- Job: keeps a rack-mounted drawer unit centred between its two rack rails, and rubs along them while the unit is pushed in. It carries no steady load afterwards.
- Sits in: the unit's steel side wall, 1.5 mm thick, in round 2.8 mm holes. The holes come in pairs 9 mm apart.
- Outside: the rail's flat face stands 1.6 mm off the wall's outer face. Leave 0.3 to 0.6 mm of play.
- Inside: a ball slide lies flat against the wall, so nothing may stand proud there.
- It must not catch on the rail's end as the unit enters.
- Indoors, 0 to 40 °C.
- 20 in each product, 60,000 a year.

At 60,000 a year this is a cold-headed piece, in C10C steel. The head takes about 4 mm of wire, or 1.3 diameters, so one blow forms it without buckling.

The head is 1.2 mm high, which leaves 0.4 mm to the rail. At 5.5 mm diameter, two heads on the 9 mm pitch stay 3.5 mm apart. Its outer edge is rounded at 1 mm, so it rides onto the rail's end instead of catching.

The shank is 2.88 mm, 0.08 over the hole, and knurled so that it grips when pressed in. It is 1.5 mm long, the same as the wall, and ends flush where the slide lies. No thread or nut would fit there. The stud is blackened.

CAD program (FreeCAD, mm):

```python
"""Rail stud."""

import FreeCAD as App
import Part
from FreeCAD import Vector

HEAVY = 1.5
STUD_SHANK = 2.88
STUD_HEAD = (5.5, 1.2)

head = Part.makeCylinder(STUD_HEAD[0] / 2, STUD_HEAD[1])
top_edges = [e for e in head.Edges if e.CenterOfMass.z > STUD_HEAD[1] - 0.001]
head = head.makeFillet(1, top_edges)

shank = Part.makeCylinder(STUD_SHANK / 2, HEAVY, Vector(0, 0, -HEAVY))  # knurled

stud = head.fuse(shank).removeSplitter()

result = stud
Part.show(result)
```
